Owners stroke a coloured patch on top of a small robot's head, and an electrode inside senses the finger. Design that patch. Origin at the head's centre; y rearward, z up, mm.

- It sits on the rear head shell, 2 thick, whose top is at z 24 at the seam (y 0), falling to about z 22.4 at y 12.
- It must also hide the seam on top. The front shell slides in from the front, under it, and must come out again for repair.
- The rear shell has two slots, 2.0 wide, at x ±8, rounded about y 3.2 and open to the seam.
- Inside, the electrode's pad fills x ±5.6. Nothing may touch it, and nothing conductive may lie above it.
- A hanger post, 5.4 across, leaves the skin near y 17.
- It must resist a fingernail at its edge.
- 100,000 a year.

An electrode must sense through this part, so it is thin ABS, injection moulded: about 1.0 to 1.3 mm thick over the electrode, and down to 0.8 mm at the rim near the seam, between a spherical top of 36 mm radius and an underside that copies the head.

In plan it is an ellipse of 22.6 × 15 mm, from y −3 to y 12. That covers the seam and stays clear of the hanger post. The 3 mm in front of the seam is a free overhang with 0.1 mm of clearance, so the front shell slides under it. Only the rear is bonded.

Two 1.8 mm pegs drop through the shell's slots. They are moulded plain, which keeps the mould simple, and staked over inside into heads 3.2 mm across. The heads begin at x 6.4, outside the electrode's pad. They hold the patch if a nail starts to peel the bond. The top edge is rounded by 0.3 mm to give that nail little to catch.

The model, in CadQuery:

```python
"""Crown."""

import math
import cadquery as cq

WALL = 2.0
SKIN_DRAFT = 2
PLAY, BOND = 0.1, 0.05  # between moulded pieces; a bond line
HEAD_HALF, HEAD_UP, HEAD_DOWN, HEAD_FULL = 24.4, 24, 20.5, (2.5, 2.8)
BACK = (29.5, 2.0, 2.4, 2.0, (2.3, 2.3))
CROWN_HALF, CROWN_Y, CROWN_LONG, CROWN_TOP, CROWN_R, CROWN_TILT, CROWN_EDGE = 11.3, 4.5, 7.5, 25.1, 36, 6, 0.3
STAKE_X, STAKE_Y, STAKE_D, STAKE_HEAD_D, STAKE_Z = 8, 3.2, 1.8, 3.2, 20.1


def tan(degrees):
    return math.tan(math.radians(degrees))


def oval(half, up, down, full, at=(0, 0), count=32):
    """Points round a full ellipse, from its lowest. full: 2 is an ellipse, 3 nearly a rounded square; above and below."""
    points = []
    for k in range(count):
        x, z = math.sin(2 * math.pi * k / count), -math.cos(2 * math.pi * k / count)
        reach = (abs(x) ** full[z < 0] + abs(z) ** full[z < 0]) ** (-1 / full[z < 0])
        points.append((at[0] + half * reach * x, at[1] + (up if z > 0 else down) * reach * z))
    return points


def section(points, y):
    """The smooth outline through those points, across Y at y."""
    edge = cq.Edge.makeSpline(
        [cq.Vector(x, y, z) for x, z in points], periodic=True, parameters=list(range(len(points) + 1))
    )
    return cq.Wire.assembleEdges([edge])


def prism(points, y0, y1):
    return cq.Solid.extrudeLinear(section(points, y0), [], cq.Vector(0, y1 - y0, 0))


def stations(full):
    """Even steps along a dome of that fullness, as parts of its depth."""
    angles = [math.radians(a) for a in range(0, 85, 7)]
    return [math.sin(a) * (math.sin(a) ** full + math.cos(a) ** full) ** (-1 / full) for a in angles]


def head_outline(inset):
    return oval(HEAD_HALF - inset, HEAD_UP - inset, HEAD_DOWN - inset, HEAD_FULL)


def head(half, inset=0):
    """A half of the head, here the rear one (BACK), inset under its skin."""
    depth, side, top, chin, last = half
    depth -= inset if depth > 0 else -inset
    wires = []
    for t in stations(side):
        lean = inset + abs(depth) * t * tan(SKIN_DRAFT)
        sizes = [(r - lean) * (1 - t**n) ** (1 / n) for r, n in ((HEAD_HALF, side), (HEAD_UP, top), (HEAD_DOWN, chin))]
        wires.append(section(oval(*sizes, [a + (b - a) * t * t for a, b in zip(HEAD_FULL, last)]), depth * t))
    return cq.Solid.makeLoft(wires)


def crown_ball(inset=0):
    return (
        cq.Workplane()
        .sphere(CROWN_R - inset)
        .rotate((0, 0, 0), (0, 1, 0), 90)
        .translate((0, 0, -CROWN_R))
        .rotate((0, 0, 0), (1, 0, 0), -CROWN_TILT)
        .translate((0, CROWN_Y, CROWN_TOP))
    )


def crown_cap():
    return (
        cq.Workplane(origin=(0, CROWN_Y, CROWN_TOP - 5))
        .ellipse(CROWN_HALF, CROWN_LONG)
        .extrude(6)
        .intersect(crown_ball())
        .faces("%SPHERE")
        .edges()
        .fillet(CROWN_EDGE)
    )


def scalp():
    """What the crown lies on; the front shell slides in under its overhang."""
    return [head(BACK, -BOND), prism(head_outline(-PLAY), -CROWN_LONG, 0)]


staked = True
stakes = [(STAKE_X, STAKE_Y), (-STAKE_X, STAKE_Y)]

crown = crown_cap()
for piece in scalp():
    crown = crown.cut(piece)

pegs = (
    cq.Workplane(origin=(0, 0, HEAD_UP))
    .pushPoints(stakes)
    .circle(STAKE_D / 2)
    .extrude(STAKE_Z - HEAD_UP - (0 if staked else STAKE_D))
)
crown = crown.union(pegs)

if staked:
    stake_heads = (
        cq.Workplane(origin=(0, 0, STAKE_Z))
        .pushPoints(stakes)
        .circle(STAKE_HEAD_D / 2)
        .extrude(3)
        .intersect(head(BACK, WALL))
    )
    crown = crown.union(stake_heads)

result = crown
```
